Please design the return spring for the gate of a small bracelet clasp. It goes round an arbor 2.7 mm in diameter, in a room of 2.05 mm radius, with at least 1.9 mm of height. The room is open toward the hook, so the ends can reach out that way.

Datum is the arbor's axis. One end bears on the fixed body, 2.4 mm toward the hook and 1.75 mm to one side. The other bears on the gate's arm, 2.2 mm toward the hook and 2.05 mm to the opposite side. Opening turns the arm 37° toward the fixed end.

The thumb works a lever 4.1 mm long and should never need more than 3 N. Shut, the gate must still be pressed firmly home. Sweat and soapy water reach the spring. Quantity is 50,000 a year.

A torsion coil fits the ring-shaped room and spreads the 37° over a long wire. It is wound from hard 301 stainless, which stands sweat and high stress.

Wire of 0.4 mm, 3.5 turns and a 3.4 mm mean diameter give 0.107 N·mm per degree. The coil is 1.84 mm high in the 1.9 mm available. Fitted with 32° of preload, it gives 3.4 N·mm shut and 7.4 N·mm open, or 0.8 N and 1.8 N at the lever. Bending stress when open is 7.4 / 0.00628 = 1,180 MPa.

The half turn puts the two legs on opposite sides of the arbor, both pointing toward the hook. They are 2.3 mm long and tilted by just under 4°, so that only the tip bears on the gate.

Opening winds the coil up, the better direction for a torsion spring. Its bore shrinks from 3.0 to 2.9 mm and still clears the arbor. After winding it is stress relieved and preset.

CAD program (FreeCAD, mm):

```python
"""Spring, drawn as fitted with the gate shut. Free, after presetting, its legs splay 32° apart, which gives the preload."""

from math import asin, cos, degrees, radians, sin
import FreeCAD as App
import Part
from FreeCAD import Vector

GATE_T = 2.5
ROOM_R = 2.05
SPRING_WIRE = 0.4
COIL_R = 1.7
COIL_PITCH = 0.41
COILS = 3.5
LEG_L = 2.3
LEG_TILT = degrees(asin((ROOM_R - COIL_R - SPRING_WIRE / 2) / LEG_L))  # so that only its tip bears on the gate


def polar(r, angle, z=0):
    return Vector(r * cos(radians(angle)), r * sin(radians(angle)), z)


leg = polar(LEG_L, 180 + LEG_TILT)


def spring_path():
    """From the tip of the leg that bears on the fixed body, clockwise up the coil, to the tip of the leg that bears on the gate's arm."""
    center = Vector(0, 0, (SPRING_WIRE - GATE_T) / 2)
    helix = Part.makeHelix(COIL_PITCH, COIL_PITCH * COILS, COIL_R, 0, True).translated(center)
    coil = helix.rotated(Vector(0, 0, 0), Vector(0, 0, 1), 90 + LEG_TILT).Edges[0]
    start, end = coil.firstVertex().Point, coil.lastVertex().Point
    return Part.Wire([
        Part.LineSegment(start + leg, start).toShape(),
        coil,
        Part.LineSegment(end, end + leg).toShape(),
    ])


path = spring_path()
tip = polar(COIL_R, 90 + LEG_TILT, (SPRING_WIRE - GATE_T) / 2) + leg
profile = Part.Wire(Part.Circle(tip, leg * -1, SPRING_WIRE / 2).toShape())
spring = path.makePipeShell([profile], True, False)

result = spring
Part.show(result)
```
